Subject: hinge for an aileron. Two ailerons per aircraft, 24 aircraft a year.

The aileron is 667 mm long and hangs on the wing's lower skin. At the hinge line both lower skins are flat plastic, flush on the inside. The wing's skin ends 0.2 mm ahead of the line and the aileron's begins 0.1 mm behind it. Inside the wing a web stands 11 mm ahead of the line; inside the aileron a spar begins 8.5 mm behind it. The aileron's horn stands 195 mm from its inner end, and the horn's foot passes 0.6 mm over the inside of the skin. The hinge goes on the inside faces and is glued with epoxy before the wing is closed, so it can't be replaced later.

It moves 20° up and 12° down, all through each flight. The air load is about 22 N in the worst case. The push rod works on the horn 11 mm above the skin, and a stalled servo pushes or pulls it with 110 N. There must be no free play, since play invites flutter. Rain and sun reach the gap.

Pins and knuckles would bring play and would need room that a flat skin doesn't have. A strip of aramid cloth, glued across the gap, has no play and carries the load along the whole aileron: 22 N over 657 mm is under 0.04 N per millimetre. The push rod loads it more, near the horn: if only 20 mm of the strip took the 110 N, that would be 5.5 N per millimetre, or 0.7 N/mm² in the glue. Epoxy on this plastic holds several times that.

The strip is 0.5 mm thick and 16 mm wide, so each skin gets nearly 8 mm of glue, and it still clears the spar by 0.5 mm and the horn's foot by 0.1 mm. It stops 5 mm short of each end of the aileron. I cut it by laser as a plain rectangle.

The cloth is wetted through with epoxy as it is glued down, which makes it stiff everywhere. In a gap of 0.3 mm, 20° would stretch its surface by 0.25 x 0.35 / 0.3 = 29%, which no epoxy stands. So the resin is cracked along the gap on purpose, and only the fibres bend there. They lie bare there, and sunlight weakens aramid. Its life in flexing has to be tested, also on strips that have aged in sun and rain.

The model, in FreeCAD:

```python
"""Aileron hinge."""

import math
import FreeCAD as App
import Part
from FreeCAD import Vector

AILERON_LINE = ((778.2, -198), (1445, -172))
STRIP = 0.5

span = math.dist(*AILERON_LINE)
strip = 8

result = Part.makeBox(span - 10, 2 * strip, STRIP, Vector(5, -strip, -STRIP / 2))
Part.show(result)
```
